This is the underside of a 300 g toy robot on two driven wheels; 200,000 a year, for dry rooms. Positions in mm from the floor under the axle's middle: x sideways, y back, z up.
- Fill an arch in the body shells, 17.6 high, with a half width of 28.4 ahead of the axle and 25.5 behind it.
- Carry the drive by two posts that end at x ±12, y 21.5, z 13, each with a 1.75 pilot hole open downward.
- Hold an upright cell carrier, 34.8 wide, 12.3 deep and 52 high, centred at y 35.2 and standing on a separate cover at z 7.1. A rib of 3 x 1.8 runs up one front edge. Parents take it out downward. Headroom ends at z 61.5, and at 61.2 round x 0, y 30.
- Carry a tail wheel, 22 across and 7 wide, on a 2 mm pin at y 55.7, z 11, under 25 N.
- Seat a 28 mm speaker, and a slide switch of 12.7 x 6.9 x 8 that is worked from below.
- Take a retainer that keeps speaker, switch and the cover's nut down, on two 2.2 tapping screws at x ±11.5, y 13, z 17.4.
- Hold the cover, which slides 2 back to close, by its two tabs of 5 x 1.2 at x ±11 and by an M2 screw and nut at x 0, y 23.
- Centre the drive's two gear chambers, 24.7 across round the axle at z 27, by a rib under each at x ±20.
- Carry two contact clips (the bay clips), 5 wide, over the carrier's top at x ±11.6.

One piece has to locate all these, so I mould it in ABS with a 1.7 mm floor.

The battery bay is the deep feature. It is 35.4 x 13 mm at its roof and widens by 0.52° a side, so its core pulls out downward and the carrier enters easily. A way for the carrier's rib at one front corner stops a carrier that is turned round.

The tail wheel runs between two cheeks about 1.9 mm thick. Its 25 N presses on them with 25 / (2 x 2 x 1.9) = 3.3 MPa, which ABS bears easily. The pin's hole and the windows for the cover's tabs lie across the pull and take a slide each.

The speaker faces down into a hollow that opens toward twelve slots near the front edge. Screws from below hold the drive's posts, and a low fence with a lead-in guides each post to its hole.

CAD program (build123d, mm):

```python
"""Base."""

import functools
import math
from bisect import bisect
from itertools import accumulate
from build123d import *

DRAFT = 0.6  # degrees, on walls, bosses and ribs along a mould's pull
SIDES = (1, -1)  # left, right
FRONT, REAR, BELLY = -1, 1, 0  # the three stretches of the body's skin
PILOT = 1.75
CLEAR = 2.5
WELL = 4.8
BOSS = 4.8
CLAMP = 1.5  # what a screw head bears on
BODY_ROWS = [  # x, bottom, top, widest height, front, back; fullness at the front below and above, at the back below and above
    (0, 7.2, 70, 29, 26.4, 51, 2.8, 1.75, 4.5, 6.5), (12, 6.8, 70, 29, 26.2, 50.5, 2.75, 1.75, 4.5, 6.5), (20, 5.9, 69, 28.5, 25.7, 48.5, 2.6, 1.75, 3.9, 6.5),
    (24, 5.2, 67, 28, 25.3, 45, 2.45, 1.75, 3.15, 5.5), (26.2, 4.7, 62, 27.6, 25, 40, 2.3, 1.8, 2.65, 4.4), (26.9, 4.5, 56, 27.4, 24.9, 35.5, 2.25, 1.9, 2.5, 3.3),
    (28.6, 4.2, 52.6, 27.2, 24.7, 28.5, 2.15, 2, 2.25, 2.35), (31.5, 3.5, 51.3, 27, 24.3, 24.8, 2.05, 2, 2.05, 2.05), (36, 2.8, 51, 27, 24, 24, 2, 2, 2, 2)]
LEAN = math.tan(math.radians(1.2))  # the skin falls away from the seam, for draft
BODY_WALL = 1.7
BASE_X, BASE_TOP, BASE_R, BASE_PROUD = {FRONT: 28.4, REAR: 25.5}, 17.6, 9, 0.5
GRILLE_SLOTS, GRILLE_PITCH, GRILLE_SLOT, GRILLE_Y = 12, 3.6, (1.7, 6.2), -18
BAY_Y, BAY, BAY_WALL, BAY_ROOF, ROOF_T, PLINTH_Z = 35.2, (35.4, 13), 1.4, 59.2, 1.5, 4.6  # the carrier slides up into it
BAY_DRAFT, KEY = 0.52, (3, 1.8)  # a rib along the carrier, so high and thick, lets it enter one way only
COVER_T, COVER_SLIDE, TAB_X, TAB = 1.5, 2, 11, (5, 1.2)
CUP_R = 3.6
CUP_TOP = 7.6
NUT_Y, NUT_Z, NUT_AF, NUT_H = 23, 10.3, 4, 1.6  # M2
SWITCH_Y = 14.2
SWITCH_Z = 9.4
SWITCH = (12.7, 6.9, 8)
SWITCH_TRAVEL = 4
SPEAKER_Y = -5
SPEAKER_Z = 15
SPEAKER_R = 14
SPEAKER_RIM = 1.1
RETAINER_Z, RETAINER_SCREW = SWITCH_Z + SWITCH[2], (11.5, 13)
FOOT, FOOT_Z, FENCE_H = (12, 21.5), 13, 1.6  # where the drive stands on the base
CRADLE_X, CRADLE = 20, (1.4, 13, 17.2)  # a rib under each gear chamber centres the axle: thickness, length and top
TAIL_Y = 55.7
TAIL_R = 11
FORK_X = (3.9, 6)
AXLE_Z = 27
MODULE = 0.5
STAGES = [(10, 28), (10, 38), (12, 36), (12, 36)]  # pinion and wheel, from the motor on
PIN_U = MODULE * sum(STAGES[3]) / 2
MOTOR_V = 8.3
MOTOR_U = PIN_U + math.sqrt((MODULE * sum(STAGES[0]) / 2) ** 2 - MOTOR_V**2)
PLATE_X = 14.5
LID_X = 26.6
CASE_WALL = 1.4
PIN_SEAT = 1.98
CHAMBER = [(0, 0, 10.9), (MOTOR_U, -MOTOR_V, 3.7), (PIN_U, 0, 10), (MOTOR_U, MOTOR_V, 3.7)]  # u, v and radius of the room round each gear; u runs up and back from the axle, v across that
STRIP = 0.2
STRIP_R = 0.4
CARRIER_D = 12.3
PAD_X = 11.6
CLIP_W = 5
CLIP_Y = 29.2
PIP_AT = 6


def eased(rows, count):
    """Rows at even steps, on curves that pass through the given ones and never overshoot them."""
    steps = [math.hypot(b[0] - a[0], max(abs(v - u) for u, v in zip(a[1:], b[1:]))) for a, b in zip(rows, rows[1:])]
    rates = [[(v - u) / h for u, v in zip(a, b)] for a, b, h in zip(rows, rows[1:], steps)]
    slopes = [rates[0], *([2 * p * q / (p + q) if p * q > 0 else 0 for p, q in zip(a, b)] for a, b in zip(rates, rates[1:])), rates[-1]]
    run, out = [0, *accumulate(steps)], []
    for s in (i * run[-1] / (count - 1) for i in range(count)):
        k = min(bisect(run, s), len(steps)) - 1
        t, h = (s - run[k]) / steps[k], steps[k]
        out.append([(1 + 2 * t) * (1 - t) ** 2 * a + t * (1 - t) ** 2 * h * p + t * t * (3 - 2 * t) * b + t * t * (t - 1) * h * q
                    for a, b, p, q in zip(rows[k], rows[k + 1], slopes[k], slopes[k + 1])])
    return out


def spaced(points, count):
    """count points at even steps along a run of points."""
    run = [0, *accumulate((b - a).length for a, b in zip(points, points[1:]))]
    spots = [(min(bisect(run, s := run[-1] * i / (count - 1)), len(points) - 1) - 1, s) for i in range(count)]
    return [points[k] + (points[k + 1] - points[k]) * ((s - run[k]) / (run[k + 1] - run[k])) for k, s in spots]


def polar(r, degrees):
    return r * math.cos(math.radians(degrees)), r * math.sin(math.radians(degrees))


def squircle(degrees, n):
    """A point of the unit outline that is a circle at n = 2 and grows squarer with n."""
    c, s = polar(1, degrees)
    return polar((abs(c) ** n + abs(s) ** n) ** (-1 / n), degrees)


def lofted(grid, inset, axis, closed):
    """The solid through the sections of grid, moved along its normals by inset; the end sections stay flat."""
    wires, last = [], len(grid) - 1
    for i, ring in enumerate(grid):
        moves, m = [], len(ring)
        for j in range(m):
            before, after = ((j - 1) % m, (j + 1) % m) if closed else (max(j - 1, 0), min(j + 1, m - 1))
            moves.append((grid[min(i + 1, last)][j] - grid[max(i - 1, 0)][j]).cross(ring[after] - ring[before]).normalized() * inset)
        if i in (0, last):
            mean = sum(v.dot(axis) for v in moves) / m
            moves = [v + axis * (mean - v.dot(axis)) for v in moves]
        points = [p + v for p, v in zip(ring, moves)]
        curve = Edge.make_spline(points, periodic=closed, parameters=list(range(m + closed)))
        wires.append(Wire([curve] if closed else [curve, Edge.make_line(points[-1], points[0])]))
    return Solid.make_loft(wires)


@functools.cache
def body_skin(stretch, inset=0):
    """The front, rear or belly of the body, or what lies inset under it. Each runs on past its seam and is trimmed later."""
    if stretch == BELLY:
        stations = [(FRONT, a) for a in range(20, -90, -10)] + [(REAR, a) for a in range(-90, 21, 10)]
    else:
        stations = [(stretch, a) for a in range(-100, 101, 10)]
    half, grid = eased(BODY_ROWS, 60), []
    for x, low, high, mid, front, back, *full in [[-row[0], *row[1:]] for row in half[:0:-1]] + half:
        ring = []
        for way, a in stations:
            depth, (n_low, n_high) = (front, full[:2]) if way == FRONT else (back, full[2:])
            c, s = squircle(max(-90, min(90, a)), n_high if a > 0 else n_low)
            y = depth * c - 6 * (abs(a) > 90)
            ring.append(Vector(x - LEAN * y * math.sin(math.pi * x / BODY_ROWS[-1][0]), way * y, mid + s * ((high - mid if a > 0 else mid - low) - LEAN * y)))
        grid.append(ring)
    grid = list(zip(*(spaced(line, 37) for line in zip(*grid))))
    return lofted(grid, inset * (stretch or 1), Vector(1, 0, 0), False)


def across(y, way=1):
    """A sketch plane at y with the robot's x and z as its own x and y; extrude by -way * length to go forward (-1) or back (1)."""
    return Plane.XZ.offset(-y)


def cone(at, way, d, length, draft=DRAFT):
    """A boss or hole, d across at its start, that narrows along way (or widens, with a negative draft)."""
    plane = Plane(at, z_dir=way)
    if not draft:
        return Solid.make_cylinder(d / 2, length, plane)
    return Solid.make_cone(d / 2, d / 2 - length * math.tan(math.radians(draft)), length, plane)


def block(xs, ys, zs, way=None, draft=DRAFT):
    """A box between the given limits; with way, its sides lean in from the face that it starts at."""
    low, high = Vector(min(xs), min(ys), min(zs)), Vector(max(xs), max(ys), max(zs))
    box = Solid.make_box(*(high - low), Plane(low))
    if way is None:
        return box
    start, end = (box.faces().sort_by(Axis((0, 0, 0), way))[k] for k in (0, -1))
    lean = (end.center() - start.center()).length * math.tan(math.radians(draft))
    return Solid.make_loft([start.outer_wire(), end.outer_wire().offset_2d(-lean, kind=Kind.INTERSECTION)], ruled=True)


def belt(circles, grow=0, z=0):
    """The outline drawn taut round circles (x, y, radius), listed anticlockwise."""
    ways = [math.atan2(b[1] - a[1], b[0] - a[0]) - math.acos((a[2] - b[2]) / math.dist(a[:2], b[:2])) for a, b in zip(circles, circles[1:] + circles[:1])]
    spot = lambda c, t: Vector(c[0] + (c[2] + grow) * math.cos(t), c[1] + (c[2] + grow) * math.sin(t), z)
    edges = []
    for k, c in enumerate(circles):
        come, go = ways[k - 1], ways[k]
        edges += [Edge.make_three_point_arc(spot(c, come), spot(c, come + (go - come) % math.tau / 2), spot(c, go)), Edge.make_line(spot(c, go), spot(circles[(k + 1) % len(circles)], go))]
    return Wire(edges)


def tub(circles, grow, start, end, draft=DRAFT):
    """A solid from height start to end on the belt round circles, narrowing as it goes."""
    return Solid.make_loft([belt(circles, grow, start), belt(circles, grow - abs(end - start) * math.tan(math.radians(draft)), end)], ruled=True)


X = Vector(1, 0, 0)
Z = Vector(0, 0, 1)
CUT, COMMON = Mode.SUBTRACT, Mode.INTERSECT


def base_opening(way, gap=0):
    """The arch that the base fills, in one half of the body."""
    half, top = BASE_X[way] - gap, BASE_TOP - gap
    arch = [(half + 2 - BASE_R, -30, BASE_R), (half - BASE_R, top - BASE_R, BASE_R), (BASE_R - half, top - BASE_R, BASE_R), (BASE_R - half - 2, -30, BASE_R)]
    return across(0) * tub(arch, 0, 0, -way * 80)


def bay(grow, start, end, draft=-BAY_DRAFT):
    """A solid on the battery bay's outline, which has a way for the carrier's key at one front corner."""
    half, front, rear, r = BAY[0] / 2, BAY_Y - BAY[1] / 2, BAY_Y + BAY[1] / 2, 0.4
    corners = lambda x0, x1, y0, y1: [(x1 - r, y0 + r, r), (x1 - r, y1 - r, r), (x0 + r, y1 - r, r), (x0 + r, y0 + r, r)]
    way = corners(half - 3, half + KEY[0], front, front + KEY[1] + BAY[1] - CARRIER_D)
    return tub(corners(-half, half, front, rear), grow, start, end, draft) + tub(way, grow, start, end, draft)


def bay_room():
    return bay(0, BAY_ROOF, PLINTH_Z - 1)


def cover_way(radius, top):
    """Room from below for what slides forward with the battery cover: its cup, or the tip of its loosened screw."""
    return tub([(0, NUT_Y - COVER_SLIDE, radius), (0, NUT_Y, radius)], 0, top, PLINTH_Z, -DRAFT)


def grille_slots():
    with BuildPart() as slots:
        with BuildSketch(Plane.XY.offset(3)):
            with Locations((0, GRILLE_Y)), GridLocations(GRILLE_PITCH, 0, GRILLE_SLOTS, 1):
                SlotOverall(GRILLE_SLOT[1], GRILLE_SLOT[0] + 0.2, rotation=90)
        extrude(amount=13.5, taper=DRAFT)
    return slots.part


def tail_slot():
    return block((-FORK_X[0] - 0.2, FORK_X[0] + 0.2), (BAY_Y + BAY[1] / 2 + BAY_WALL + 0.8, 90), (0, BASE_TOP), Z)


def clip_windows():
    """Openings at the roof's front edge, where the bay clips slide on."""
    return [block((s * (PAD_X - CLIP_W / 2 - 0.15), s * (PAD_X + CLIP_W / 2 + 0.15)), (BAY_Y - 10, CLIP_Y + STRIP + STRIP_R), (BAY_ROOF - 2.2, BAY_ROOF + 5), Z, -DRAFT) for s in SIDES]


def tab_windows():
    low = PLINTH_Z + COVER_T - 0.3
    return [block((s * (TAB_X - TAB[0] / 2 - 0.2), s * (TAB_X + TAB[0] / 2 + 0.2)), (BAY_Y + BAY[1] / 2, 80), (low, low + TAB[1] + 0.2)) for s in SIDES]


def tail_pin_hole():
    return cone((-FORK_X[1] - 0.5, TAIL_Y, TAIL_R), X, PIN_SEAT, 60, 0)


def floor_holes():
    """The switch lever's slot, and the holes of the cover screw and the two drive screws."""
    lever = block((-SWITCH_TRAVEL - 0.5, SWITCH_TRAVEL + 0.5), (SWITCH_Y - 2, SWITCH_Y + 2), (PLINTH_Z, SWITCH_Z), Z)
    return [lever, cover_way(CUP_R + 0.15, CUP_TOP), cover_way(1.15, NUT_Z), *(cone((s * FOOT[0], FOOT[1], FOOT_Z - CLAMP), Z, CLEAR, CLAMP, 0) for s in SIDES)]


def base_fittings():
    """All that stands on the base's floor: battery bay, switch pocket, speaker seat and bosses."""
    low, pocket = 3, (SWITCH[0] / 2 + 1.4, SWITCH[1] / 2 + 1.4)
    with BuildPart() as fittings:
        add(cone((0, SPEAKER_Y, SPEAKER_Z), -Z, 2 * SPEAKER_R, SPEAKER_Z - low, -DRAFT))
        add(block((-pocket[0] + 1, pocket[0] - 1), (SPEAKER_Y, SWITCH_Y - pocket[1] + 0.5), (low, SPEAKER_Z), -Z, -DRAFT))
        for degrees in (-25, 35, 145, 205):  # ribs that centre the speaker
            add(Pos(0, SPEAKER_Y) * Rot(0, 0, degrees) * block((SPEAKER_R + 0.15, SPEAKER_R + 1.3), (-1, 1), (low, SPEAKER_Z + SPEAKER_RIM - 0.1), -Z, -DRAFT))
            add(Pos(0, SPEAKER_Y) * Rot(0, 0, degrees) * block((SPEAKER_R - 1, SPEAKER_R + 0.6), (-0.8, 0.8), (low, SPEAKER_Z), -Z, -DRAFT))
        add(cone((0, SPEAKER_Y, SPEAKER_Z), -Z, 2 * SPEAKER_R - 3.4, SPEAKER_Z - low), mode=CUT)
        add(block((-20, 20), (-30, GRILLE_Y + 4.6), (low, SPEAKER_Z + 2), -Z), mode=CUT)  # open toward the grille
        add(block((-pocket[0], pocket[0]), (SWITCH_Y - pocket[1], SWITCH_Y + pocket[1]), (low, SWITCH_Z + 4.5), -Z, -DRAFT))
        add(cone((0, NUT_Y, NUT_Z + NUT_H), -Z, 8.8, NUT_Z + NUT_H - low, -DRAFT))
        for s in SIDES:
            add(cone((s * FOOT[0], FOOT[1], FOOT_Z + FENCE_H), -Z, WELL + 2.8, FOOT_Z + FENCE_H - low, -DRAFT))
            add(tub([(s * x, FOOT[1], BOSS / 2) for x in (FOOT[0], PLATE_X + 3)], 0, FOOT_Z, FOOT_Z + FENCE_H, -10), mode=CUT)  # a fence with a lead-in guides the drive's foot
            add(block((s * (FOOT[0] + 1), s * (PLATE_X + 3)), (FOOT[1] - 4.2, FOOT[1] + 4.2), (FOOT_Z, FOOT_Z + FENCE_H)), mode=CUT)
            chamber = cone((s * PLATE_X, 0, AXLE_Z), s * X, 2 * (CHAMBER[0][2] + CASE_WALL + 0.13), LID_X - PLATE_X)
            add(block((s * CRADLE_X - CRADLE[0] / 2, s * CRADLE_X + CRADLE[0] / 2), (-CRADLE[1] / 2, CRADLE[1] / 2), (low, CRADLE[2]), -Z, -DRAFT) - chamber)
            add(cone((s * RETAINER_SCREW[0], RETAINER_SCREW[1], RETAINER_Z), -Z, BOSS, RETAINER_Z - low, -DRAFT))
        add(bay(BAY_WALL, BAY_ROOF + ROOF_T, low))
    return fittings.part


def base_limits():
    return base_opening(FRONT, 0.15) + base_opening(REAR, 0.15)


fittings, cover_z = base_fittings(), PLINTH_Z + COVER_T
with BuildPart() as room:
    add(body_skin(BELLY, BODY_WALL - BASE_PROUD))
    add(fittings, mode=CUT)
with BuildPart() as base:
    add(body_skin(BELLY, -BASE_PROUD))
    add(bay(BAY_WALL + 0.7, PLINTH_Z, BASE_TOP, -DRAFT))  # the bay's mouth
    cheek = [(BAY_Y + 6.8, 8.5, 1), (TAIL_Y, TAIL_R, 3.3), (TAIL_Y + 0.5, BASE_TOP + 2, 3), (BAY_Y + 6.8, BASE_TOP + 2, 1)]
    add((Plane.YZ * tub(cheek, 0, -10, 10, 0)) & block((-FORK_X[1], FORK_X[1]), (BAY_Y, 70), (PLINTH_Z, 25), Z, -DRAFT))  # the tail wheel's fork
    add(base_limits(), mode=COMMON)
    add(room.part, mode=CUT)
    add(fittings & block((-30, 30), (0, 50), (BASE_TOP - 2, 70)))
    add(fittings & block((-30, 30), (-13, 0), (SPEAKER_Z - 1, 70)))
    add([bay_room(), tail_slot(), tail_pin_hole(), grille_slots(), *clip_windows(), *tab_windows(), *floor_holes()], mode=CUT)
    add(block((-BAY[0] / 2 - 0.5, BAY[0] / 2 + KEY[0] + 0.5), (BAY_Y - 10, BAY_Y - BAY[1] / 2 + 1), (0, cover_z)), mode=CUT)  # the cover slides in from the front
    add(block((-SWITCH[0] / 2 - 0.1, SWITCH[0] / 2 + 0.1), (SWITCH_Y - SWITCH[1] / 2 - 0.1, SWITCH_Y + SWITCH[1] / 2 + 0.1), (SWITCH_Z, SWITCH_Z + 5), Z, -DRAFT), mode=CUT)
    with BuildSketch(Plane.XY.offset(NUT_Z)):
        with Locations((0, NUT_Y)):
            RegularPolygon(NUT_AF / 2 + 0.06, 6, major_radius=False)
    extrude(amount=4, taper=-DRAFT, mode=CUT)
    for s in SIDES:
        add(cone((s * FOOT[0], FOOT[1], FOOT_Z - CLAMP), -Z, WELL, 8, -DRAFT), mode=CUT)
        add(cone((s * RETAINER_SCREW[0], RETAINER_SCREW[1], RETAINER_Z), -Z, PILOT, 8.5), mode=CUT)
    with BuildSketch(*(Plane.YZ.offset(s * PAD_X) for s in SIDES)):  # ramped pips that hold the bay clips
        with Locations((CLIP_Y + PIP_AT, BAY_ROOF + ROOF_T)):
            Polygon((-0.7, 0), (0.7, 0), (0.7, 0.5), (0.4, 0.5), align=None)
    extrude(amount=0.6, both=True)

result = base.part
```
